- The palm of a life-size jointed hand on a laboratory robot; people pose it by touch. Five a year.
- Datum: centre of the wrist ball; z to the fingers, x to the thumb, −y the palm side.
- Wrist ball: radius 24.4, cut flat at z = 8, with a tenon Ø15.9 × 14 on z.
- Four finger knuckles: balls of radius 8.8 centred at z = 102.5, y = 0, x = 30.2, 8.2, −13.8 and −35.8. Each ends flat 4.5 below its centre in a peg Ø7.9 × 12. Fingers are up to 18.8 thick.
- Thumb knuckle: ball of radius 9.5 centred at (35.3, −21.5, 70), with the same flat and peg sizes. Its axis points along (0.24, −0.21, 0.95).
- Loads: 0.25 kg in the palm, and a 30 N knock at z = 50, sideways to the arm and so square onto the palm side, along y.
- Low weight matters; it hangs at the end of the arm.

Low weight and a pleasant touch lead to wood, and cherry is close-grained enough to carve and to hold glued pegs. The ends are faced and drilled while the block is still square, which keeps the peg holes true. Then both sides are carved with ball mills.

The body runs from z = 8 to 98 and is 92 mm wide. It starts 47 mm thick, 0.5 to 1 mm proud of the ball's 46 mm flat until that lip is sanded off, and thins to 22 mm at the knuckles. There the outermost peg hole keeps 5.7 mm of wood to the edge and nearly 5 mm to the palm side.

The ball of the thumb swells out on the palm side, which gives the thumb's peg wood to sit in. Its seat is a 23 mm flat, cut square to the thumb's axis on an angle plate.

All holes are 1 mm deeper than their pegs, so trapped glue doesn't hold a joint open.

CAD program (CadQuery, mm):

```python
"""Palm."""

import math
import cadquery as cq

BALL_BAND = 8
BALL_TENON = (16, 14)
PALM_ROWS = ((8, -24, 24, 23.5, 23.5, 2, 0, -15), (14, -28.7, 29, 23.6, 23.6, 2.1, 0.6, -15), (21, -33, 33.7, 23, 22.8, 2.2, 2.5, -15),
             (31, -38.3, 39, 21.8, 20.6, 2.4, 7, -14), (41, -42.1, 42.8, 20.4, 18, 2.6, 12, -11), (51, -44.5, 45.2, 19, 15.6, 2.8, 16.6, -4),
             (58, -45.5, 46.2, 18, 14.3, 2.9, 18.8, 4), (63, -45.8, 46.4, 17.3, 13.5, 3, 19.4, 10), (72, -46, 43.4, 15.9, 12.4, 3.1, 0, 13),
             (81, -46, 42, 14.4, 11.6, 3.3, 0, 13), (90, -45.8, 41.2, 12.9, 11, 3.4, 0, 13), (98, -45.5, 40.5, 11.5, 10.5, 3.5, 0, 13))
MOUND_PEAK, PALM_STEP = 34, 2.5
KNUCKLE_X, KNUCKLE_PITCH, KNUCKLE_STAND, PEG, GLUE_ROOM = 30.2, 22, 4.5, (8, 12), 1
THUMB_AT, THUMB_SPREAD, THUMB_LIFT, THUMB_TWIST, THUMB_SEAT_D = (35.3, -21.5, 70), 14, 12, -78, 23


def sin(degrees):
    return math.sin(math.radians(degrees))


def cos(degrees):
    return math.cos(math.radians(degrees))


def polar(radius, angle):
    return radius * cos(angle), radius * sin(angle)


def ease(t):
    t = min(max(t, 0), 1)
    return t * t * (3 - 2 * t)


def smooth_row(rows, z):
    """The row at z, on curves through the rows that never overshoot them."""
    k = min(sum(row[0] <= z for row in rows), len(rows) - 1) - 1
    rates = [[(b - a) / (q[0] - p[0]) for a, b in zip(p, q)] for p, q in zip(rows, rows[1:])]
    slopes = [rates[0], *([2 * a * b / (a + b) if a * b > 0 else 0 for a, b in zip(p, q)] for p, q in zip(rates, rates[1:])), rates[-1]]
    step = rows[k + 1][0] - rows[k][0]
    t = (z - rows[k][0]) / step
    return [a + (b - a) * ease(t) + step * t * (1 - t) * (p * (1 - t) - q * t) for a, b, p, q in zip(rows[k], rows[k + 1], slopes[k], slopes[k + 1])]


def closed_spline(spots):
    return cq.Wire.assembleEdges([cq.Edge.makeSpline(spots, periodic=True, parameters=list(range(len(spots) + 1)))])


PALM_END = PALM_ROWS[-1][0]
THUMB_SEAT = (
    cq.Location(THUMB_AT)
    * cq.Location((0, 0, 0), (0, 1, 0), THUMB_SPREAD)
    * cq.Location((0, 0, 0), (1, 0, 0), THUMB_LIFT)
    * cq.Location((0, 0, 0), (0, 0, 1), THUMB_TWIST)
)
KNUCKLE_XS = [KNUCKLE_X - k * KNUCKLE_PITCH for k in range(4)]


def palm_section(z, low, high, back, palm, fullness, mound, mound_start):
    spots = []
    for angle in range(0, 360, 10):
        reach = (abs(cos(angle)) ** fullness + abs(sin(angle)) ** fullness) ** (-1 / fullness)
        across, deep = polar(reach, angle)
        x = (low + high) / 2 + across * (high - low) / 2
        swell = mound * ease((x - mound_start) / (MOUND_PEAK - mound_start)) * ease((0.9 - sin(angle)) / 1.05)
        spots.append(cq.Vector(x, deep * (back if deep > 0 else palm) - swell, z))
    return closed_spline(spots)


def palm_body():
    count = round((PALM_END - BALL_BAND) / PALM_STEP)
    return cq.Solid.makeLoft([palm_section(*smooth_row(PALM_ROWS, BALL_BAND + k * PALM_STEP)) for k in range(count + 1)])


ball_hole = cq.Workplane("XY", origin=(0, 0, BALL_BAND)).circle(BALL_TENON[0] / 2).extrude(BALL_TENON[1] + GLUE_ROOM)
knuckle_holes = (
    cq.Workplane("XY", origin=(0, 0, PALM_END))
    .pushPoints([(x, 0) for x in KNUCKLE_XS])
    .circle(PEG[0] / 2)
    .extrude(-(PEG[1] + GLUE_ROOM))
)
thumb_plane = cq.Plane(THUMB_SEAT * cq.Location((0, 0, -KNUCKLE_STAND)))
thumb_seat = cq.Workplane(thumb_plane).circle(THUMB_SEAT_D / 2).extrude(40)
thumb_hole = cq.Workplane(thumb_plane).circle(PEG[0] / 2).extrude(-(PEG[1] + GLUE_ROOM))

result = (
    cq.Workplane(obj=palm_body())
    .cut(ball_hole)
    .cut(knuckle_holes)
    .cut(thumb_seat)
    .cut(thumb_hole)
)
```
